A wire clamp has one leaf spring already, made of 0.4 mm strip. Alone it is too weak for 10 mm² wire, and thicker strip would be overstressed at full opening. Design a second spring that nests inside it and adds to its force. Together they should press with about 6 N when empty and up to 29 N on the largest wire.

Datum: the centre of the first spring's loop. Its inner face there has a radius of 2.5 mm. From the loop a straight heel, 13.3 mm long, runs down a copper wall. In the empty clamp the leg leaves at 26.5° to the heel; free, it stands 6° further out. It runs 12.3 mm to the corner of a kink toward the wire. It is 6.8 mm wide. A fixed post of 2.8 mm diameter stands in the loop, 0.5 mm off centre.

880,000 a year, for indoor cabinets, with no maintenance.

The new leaf follows the first one face to face: a loop of 2.5 mm outside radius, a heel and a leg 26.5° apart. It uses the same 0.4 mm thickness, since stress at a given opening grows with thickness, while a second leaf adds force without adding stress.

The inside radius of 2.1 mm is five thicknesses, which hard strip can take, and it still clears the post.

The leaf is 6.8 mm wide round the loop. Heel and leg both taper to 2.4 mm at their ends, where the bending moment fades, so the strain spreads along them. The leg is 11.9 mm long and stops 0.4 mm before the corner of the first spring's kink, where the bend begins. It backs that leaf without touching the wire.

Stainless spring steel 301 needs no plating. The blank is stamped from strip, bent on slides and stress relieved. The program draws the leaf as fitted. After stress relief its free leg must stand 3° further out, at 29.5° to the heel: made at 26.5°, it would add no force in the empty clamp.

The part in FreeCAD (millimetres):

```python
"""Backing spring, as fitted in the empty clamp.

The loop's centre is at y = 2.6, z = 9.44, not at the origin; the heel leans 10 degrees from z.
"""

import FreeCAD as App
import Part
from FreeCAD import Vector

BAR_T = 2
WALL_AT = 0.3
WALL_LEAN = 10
SPRING_T, SPRING_W, SPRING_END_W, LOOP_R, LOOP_H, HEEL_DOWN = 0.4, 6.8, 2.4, 2.9, 8.9, 4.4
LEG_ANGLE, LEG_L = 36.5, 12.3
OUTER, INNER = 0, 1  # the two leaves of a clamp


def frame(y, z, lean=0):
    """Frame at (y, z) of the side view, leaning about X."""
    return App.Placement(Vector(0, y, z), App.Rotation(Vector(1, 0, 0), lean))


WALL = frame(WALL_AT, 0, WALL_LEAN)  # middle of the copper wall on which the springs' heels lie
LOOP = WALL * frame(BAR_T / 2 + LOOP_R, LOOP_H)
LEG = LOOP * frame(0, 0, LEG_ANGLE - WALL_LEAN)


def leaf_sizes(leaf):
    """Middle radius of a leaf's loop, and the length and end width of its straight leg."""
    length, end_w = (LEG_L, SPRING_W) if leaf == OUTER else (LEG_L - 0.4, SPRING_END_W)
    return LOOP_R - (leaf + 0.5) * SPRING_T, length, end_w


def strip(start, run, width):
    """Straight strip that runs down from the loop and narrows to width."""
    y = -SPRING_T / 2
    outline = Part.makePolygon([
        Vector(-SPRING_W / 2, y, 0),
        Vector(SPRING_W / 2, y, 0),
        Vector(width / 2, y, -run),
        Vector(-width / 2, y, -run),
        Vector(-SPRING_W / 2, y, 0),
    ])
    return Part.Face(outline).extrude(Vector(0, SPRING_T, 0)).transformed(start.toMatrix())


leaf = INNER

radius, length, end_w = leaf_sizes(leaf)

# the loop, bent from the root at the heel over the top to the leg
y0, y1 = -radius - SPRING_T / 2, -radius + SPRING_T / 2
root = Part.Face(Part.makePolygon([
    Vector(-SPRING_W / 2, y0, 0),
    Vector(SPRING_W / 2, y0, 0),
    Vector(SPRING_W / 2, y1, 0),
    Vector(-SPRING_W / 2, y1, 0),
    Vector(-SPRING_W / 2, y0, 0),
]))
bend = root.revolve(Vector(0, 0, 0), Vector(1, 0, 0), -(180 - (LEG_ANGLE - WALL_LEAN)))
bend = bend.transformed(LOOP.toMatrix())

# tapers spread the bending
heel = strip(LOOP * frame(-radius, 0), LOOP_H + HEEL_DOWN, SPRING_END_W)
leg = strip(LEG * frame(radius, 0), length, end_w)

result = bend.multiFuse([heel, leg]).removeSplitter()
Part.show(result)
```
